- Closes the back of a gym robot's tower; a technician takes it off for service.
- Datum: centre line; y up the panel, depth inward from its outermost line, mm.
- Steel frame tabs carry it: 4 thick, faces 13.3 deep at x ±203.5, turned 5.8 degrees outward. M4 shoulder screws, shoulder 6 x 3, at (±203.5, −8/1013).
- Hooks bonded inside it slide down over tab edges at y 120 and 660.
- Side covers end 20.8 deep, at x ±236.5, and a top cover just as deep, at y 1069; both leave the panel free to rise 9 off its hooks.
- A base cover, fitted after the panel, hides its lower end from y −25 to about 27.
- Grip recess: rim 354.4 x 109.4, corners about 34, at y 590.5, bonded from inside.
- Two cameras: noses 40 x 19.4 at (±198.5, 1039).
- Soft service cap at y 148: flange 51.4 x 1.5, plug 46, opened with a fingernail.
- Indoors, warming by 20 K; 500 a year.

At 1,094 x 473 mm this is a large, simple skin. An injection mould of that size is hard to justify for 500 a year, so I vacuum form it from 3 mm ABS, about 2.9 mm thick afterwards, and rout the openings.

A flat sheet would drum and show every wave. The face is crowned to a 2,000 mm radius, which also matches the angle of the tabs. Bevelled edges with a 7 mm radius run to a rim 20.5 mm deep, stiffen the border and release from the mould.

Between upper and lower screws lie 1,021 mm. ABS grows about 0.09 mm per metre and kelvin, or 1.8 mm over 20 K. The panel therefore hangs on 6.8 mm round holes at the top, and slots at the bottom allow 2 mm each way. The 3 mm shoulders don't clamp it.

The service cap seats in a 52 mm rebate, 1.5 mm deep. A notch reaches 3 mm below it for a fingernail.

The part in build123d (millimetres):

```python
"""Back panel: x across, y up it, z outward from its crown, so that depths are negative z."""

import functools
import math
from build123d import *

BACK_SCREW = (9, 6, 3, 6.8)
SONAR_WINDOW = (41, 20, 8)
BAND_X = 236.5
BACK_CROWN_R = 2000
BACK_RIM = -20.5
BACK_EDGE_R = 7
BACK_Y = (-25, 1069)
BACK_T = 2.9  # as formed
BACK_SCREW_X = 203.5
BACK_SCREW_Y = (-8, 1013)
BACK_FLOAT = 2  # each way, in the slots of the lower screws
TOP_WINDOW_AT = (198.5, 1039)
ROUND_CAP_Y = 148
ROUND_CAP_D = 52
ROUND_SEAT = (3, 1.5)  # width and depth of its ledge
RECESS = (351, 106, 32)
RECESS_Y = 590.5
RECESS_LIP = 2  # with its seam; it stands in the panel's opening, flush with the face


def spot(place, *point):
    return (place * Pos(*point)).position


def across(y):
    """The plane at that y whose sketch coordinates are (x, z)."""
    return Plane.XZ.offset(-y)


SIDES = (-1, 1)


def crown(sunk):
    """All that lies under the back panel's curved face."""
    return Solid.make_cylinder(BACK_CROWN_R - sunk, 1400, Plane(origin=(0, -150, -BACK_CROWN_R), x_dir=(0, 0, -1), z_dir=(0, 1, 0)))


@functools.cache
def back_body(sunk, rim=BACK_RIM):
    """The crowned face with a bevel down to the flat rim; it runs on past its lower end."""
    def section(z):
        rise = z - BACK_RIM
        x, low = BAND_X - rise - 1.41 * sunk, BACK_Y[0] - 60
        top, radius = BACK_Y[1] - 1.2 * rise - 1.5 * sunk - 0.1, 21 - 0.5 * (BAND_X - x)
        with BuildSketch(Plane.XY.offset(z)) as sketch:
            with BuildLine():
                Polyline((-x, top - radius), (-x, low), (x, low), (x, top - radius))
                RadiusArc((x, top - radius), (x - radius, top), -radius)
                ThreePointArc((x - radius, top), (0, BACK_Y[1] - 0.58 * rise - 1.17 * sunk), (radius - x, top))
                RadiusArc((radius - x, top), (-x, top - radius), -radius)
            make_face()
        return sketch.sketch
    with BuildPart() as body:
        loft([section(rim), section(1)], ruled=True)
        add(crown(sunk), mode=Mode.INTERSECT)
        face = body.faces().filter_by(GeomType.CYLINDER).sort_by(SortBy.AREA)[-1]
        fillet(face.edges().group_by(lambda edge: edge.bounding_box().max.Y > 0)[-1], BACK_EDGE_R - sunk)
    return body.part


def on_crown(x, y, sunk=0):
    return Pos(0, y, -BACK_CROWN_R) * Rot(0, math.degrees(math.asin(x / BACK_CROWN_R)), 0) * Pos(0, 0, BACK_CROWN_R - sunk)


BACK_SCREWS = [on_crown(side * BACK_SCREW_X, y) for y in BACK_SCREW_Y for side in SIDES]


def back_openings():
    """What is routed through the back panel."""
    with BuildSketch() as openings:
        with Locations((0, RECESS_Y)):
            RectangleRounded(RECESS[0] + 2 * RECESS_LIP, RECESS[1] + 2 * RECESS_LIP, RECESS[2] + RECESS_LIP)
        with Locations(*[(side * TOP_WINDOW_AT[0], TOP_WINDOW_AT[1]) for side in SIDES]):
            RectangleRounded(*SONAR_WINDOW)
        with Locations((0, ROUND_CAP_Y)):
            Circle(ROUND_CAP_D / 2 - ROUND_SEAT[0])
        with Locations((0, ROUND_CAP_Y - 10)):
            Circle(19)  # finger notch, which lets a nail under the cap's flange
    return openings.sketch


def back_slots():
    """The panel hangs on its upper screws, and grows past the lower ones."""
    with BuildSketch() as slots:
        with Locations(*[(spot(place, 0, 0, -BACK_T / 2).X, BACK_SCREW_Y[0]) for place in BACK_SCREWS[:2]]):
            SlotOverall(BACK_SCREW[1] + 2 * BACK_FLOAT, BACK_SCREW[3], rotation=90)
    return slots.sketch


with BuildPart() as panel:
    add(back_body(0))
    add(back_body(BACK_T), mode=Mode.SUBTRACT)
    split(bisect_by=across(BACK_Y[0]), keep=Keep.BOTTOM)
    extrude(back_openings(), amount=18, both=True, mode=Mode.SUBTRACT)
    extrude(back_slots(), amount=18, both=True, mode=Mode.SUBTRACT)
    with Locations((0, ROUND_CAP_Y, 0)):
        Hole(ROUND_CAP_D / 2, ROUND_SEAT[1])
    with Locations(*BACK_SCREWS[2:]):
        Hole(BACK_SCREW[3] / 2, 4)

result = panel.part
```
